A small drive pinion sits on a gearbox shaft that points down, and I need the piece that stops it sliding off.

The shaft is 22 mm with an M6 thread in its end, and ends 1 mm inside the pinion's lower face. The pinion's bore has a keyway that reaches 14.1 mm from the centre. An M6 x 20 countersunk screw does the clamping, with about 9 kN; its head shouldn't stick out. The teeth are straight, so nothing pushes along the shaft except weight and vibration, but the drive reverses all day.

An arm tube runs past 28 mm from the shaft's centre. 100 a year, in a dusty place.

Because the shaft stops short of the pinion's face, a flat disc clamps the pinion itself and never bottoms on the shaft.

The disc is 32 mm across. That covers the keyway with almost 2 mm to spare, so the key can't work its way out, and it stays 12 mm clear of the tube. The ring of contact outside the bore is about 400 mm², so 9 kN presses with some 22 MPa.

At 6 mm thick the countersink takes the screw head flush and still leaves over 2 mm of straight hole beneath it. The screw then has 13 mm of thread in the shaft, more than two diameters. It goes in with threadlocker, or the constant reversing could work it loose.

It is turned from C45 bar and blackened, with a 0.5 mm chamfer on the outer edge.

CAD program (CadQuery, mm):

```python
"""Reach washer, drawn upside down: z = 0 lies against the pinion's lower face, and the countersink is on top."""

import cadquery as cq

LEAD_IN = 0.5
CLEAR = {3: 3.4, 4: 4.5, 5: 5.5, 6: 6.6, 8: 9, 10: 11, 12: 13.5, 16: 17.5}
REACH_WASHER = (32, 6, 6)


def end_washer(d, t, screw, edge=LEAD_IN):
    """Held on the end of a shaft by an ISO 10642 screw."""
    return (
        cq.Workplane("XY")
        .circle(d / 2)
        .extrude(t)
        .faces(">Z")
        .edges()
        .chamfer(edge)
        .faces(">Z")
        .workplane(origin=(0, 0, t))
        .cskHole(CLEAR[screw], 2 * 1.12 * screw, 90)
    )


result = end_washer(*REACH_WASHER)
```
